In a model tractor's rear lift, four eyes end the rods that push and pull: two on the actuator's push rod and one on each of the two lift rods. All four should be one part, 160 a year. Each turns on a brass sleeve of 3.14 mm diameter in a gap 3.2 mm wide. The push rod has M3 threads 10.2 mm deep that start 4.7 mm from the pivot. The lift rod's clevis has an M3 thread 8 mm deep that starts 7 mm from it. Lengths are set by turning the eye. The actuator pulls with up to 80 N. With the lift lowered and one hook caught, it does so on a lever of 12.5 mm against one of 6.6 mm, which loads one lift rod's eye with about 150 N. The rods are visible and run dry, outdoors.

Both rods have inner threads, so the part is an eye with an M3 stud. It is turned and threaded from brass rod as a 5.6 mm ball on a 3 mm shank, then flattened to 3 mm and drilled to 3.2 mm.

The length must suit both rods. At 13.5 mm from the pivot, the stud enters the clevis by 6.5 mm and the push rod by 8.8 mm, and bottoms in neither. The thread covers the last 10.2 mm. Half a turn shifts the eye by 0.25 mm.

Beside the hole there is 6.4 mm² of metal, so 150 N gives about 23 MPa. The thread, with about 5 mm², sees 30 MPa.

Brass turning dry on a brass sleeve would tend to seize. A 5 µm nickel coat puts a harder, different metal between them and keeps the eye bright. It narrows the hole by only 0.01 mm.

CAD program (OpenSCAD, mm):

```openscad
// Plated eye bolt.

$fn = 96;

EYE_R = 2.8;
EYE_T = 3;
SLEEVE_D = 3.2;
EYE_BOLT_L = 13.5;
SHANK_R = 1.5;
TIP_CHAMFER = 0.4;
eps = 0.01;

neck_x = sqrt(EYE_R^2 - SHANK_R^2);  // where the ball meets the shank
neck_angle = asin(SHANK_R / EYE_R);

// The section through (x, r) corners, revolved about the x axis.
module spin(profile) {
    rotate([0, 90, 0])
        rotate_extrude()
            polygon([for (p = profile) [p[1], p[0]]]);
}

function ball_onto(angle, steps = $fn / 2) = [
    for (i = [0 : steps])
        let (a = 180 + (angle - 180) * i / steps)
            [EYE_R * cos(a), EYE_R * sin(a)]
];

// Flattens the ball at the origin on both sides, and drills it.
module eye(flat_to, d) {
    difference() {
        children();
        for (s = [0, 1])
            mirror([0, 0, s])
                translate([-EYE_R - eps, -EYE_R - eps, EYE_T / 2])
                    cube([flat_to + EYE_R + eps, 2 * (EYE_R + eps), EYE_R]);
        cylinder(d = d, h = EYE_T + 2 * eps, center = true);
    }
}

EYE_BOLT = concat(ball_onto(neck_angle), [
    [EYE_BOLT_L - TIP_CHAMFER, SHANK_R],
    [EYE_BOLT_L, SHANK_R - TIP_CHAMFER],
    [EYE_BOLT_L, 0]
]);

eye(neck_x, SLEEVE_D)
    spin(EYE_BOLT);
```
